- Job: cross member that ties the four long box beams of a welded machine bed. One stands every 775 mm.
- Datum: y from the bed's front face, z from the underside of the lower beams.
- Lower beams: y 0 to 100 and 850 to 950, z 0 to 250.
- Upper beams: y 10 to 260 and 700 to 950, z 510 to 660.
- Webs 4 mm thick join them at y = 50 and 900.
- A hose tray 130 mm wide must rest on the member at y = 480, z = 330. From it, hoses rise to moving clamps with air ports at y = 660, z = 734, and sweep past every member.
- Clamps pass overhead, down to z = 670.
- Load: up to 1.7 kN on each clamp rail, at y = 222 and 738. The travelling portal, under 500 kg, rides on the same upper beams, on rails at y = 70 and 840.
- 400 a year; chips and mist.

The rib must touch all four beams yet leave the middle open. A flat S235 plate, laser cut, does both: its outline is notched round the beams and webs, so it also locates them for welding.

The opening is a vee. Its floor is 140 mm wide at z = 330, which seats the 130 mm tray. It widens to 360 mm at the top because the hoses lean rearward to ports at y = 660; a straight slot would catch them. The top stops at z = 645, 15 mm under the beam tops and 25 mm clear of the clamps. A 40 mm wide tab remains against each upper beam for welding.

Load hardly matters. 1.7 kN acts 172 mm from the web, so 292 N m. At the upper beam's underside the plate is about 295 mm wide: 292,000 / (8 x 295² / 6) = 2.5 N/mm². The rear side carries more. Even if the portal's whole 5 kN stood on its rear rail, 60 mm from the web, that would be 300 N m; the clamp rail adds 1.7 kN x 162 mm = 275 N m. The plate is about 285 mm wide there: 575,000 / (8 x 285² / 6) = 5.3 N/mm², still very little for S235. The 8 mm thickness serves welding and flatness. A 160 mm hole sits below the vee, with 90 mm of plate between.

The part in build123d (millimetres):

```python
"""Bed rib. Notched round the four beams; its vee leaves room for the clamps' hoses."""

from build123d import *

FOOT_H = 120
FOOT_Z = 80
BASE_Z = FOOT_Z + FOOT_H / 2
BED_W, BED_TOP = 950, 800
LOWER_W = 100
LOWER_H = 250
UPPER_W = 250
UPPER_H = 150
LOWER_YS, UPPER_YS = (LOWER_W / 2, BED_W - LOWER_W / 2), (135, BED_W - UPPER_W / 2)
LOWER_TOP, UPPER_Z0 = BASE_Z + LOWER_H, BED_TOP - UPPER_H
WELL_Y0, WELL_Y1 = UPPER_YS[0] + UPPER_W / 2, UPPER_YS[1] - UPPER_W / 2
WELL_Y = (WELL_Y0 + WELL_Y1) / 2
WEB_T = 4
RIB_T = 8
RIB_NOTCH_Z, RIB_HOLE_D, RIB_HOLE_Z = 470, 160, 300


def pierce(points, diameter):
    with Locations(*points):
        Circle(diameter / 2, mode=Mode.SUBTRACT)


front, rear, top = LOWER_YS[0] + WEB_T / 2, LOWER_YS[1] - WEB_T / 2, BED_TOP - 15
outline = [(LOWER_W, BASE_Z), (BED_W - LOWER_W, BASE_Z), (BED_W - LOWER_W, LOWER_TOP), (rear, LOWER_TOP), (rear, UPPER_Z0), (WELL_Y1, UPPER_Z0),
           (WELL_Y1, top), (WELL_Y1 - 40, top), (WELL_Y + 70, RIB_NOTCH_Z), (WELL_Y - 70, RIB_NOTCH_Z), (WELL_Y0 + 40, top), (WELL_Y0, top),
           (WELL_Y0, UPPER_Z0), (front, UPPER_Z0), (front, LOWER_TOP), (LOWER_W, LOWER_TOP)]
with BuildPart() as rib:
    with BuildSketch(Plane.YZ):
        Polygon(*[(y, z - BASE_Z) for y, z in outline], align=None)
        pierce([(WELL_Y, RIB_HOLE_Z - BASE_Z)], RIB_HOLE_D)
    extrude(amount=RIB_T / 2, both=True)

result = rib.part
```
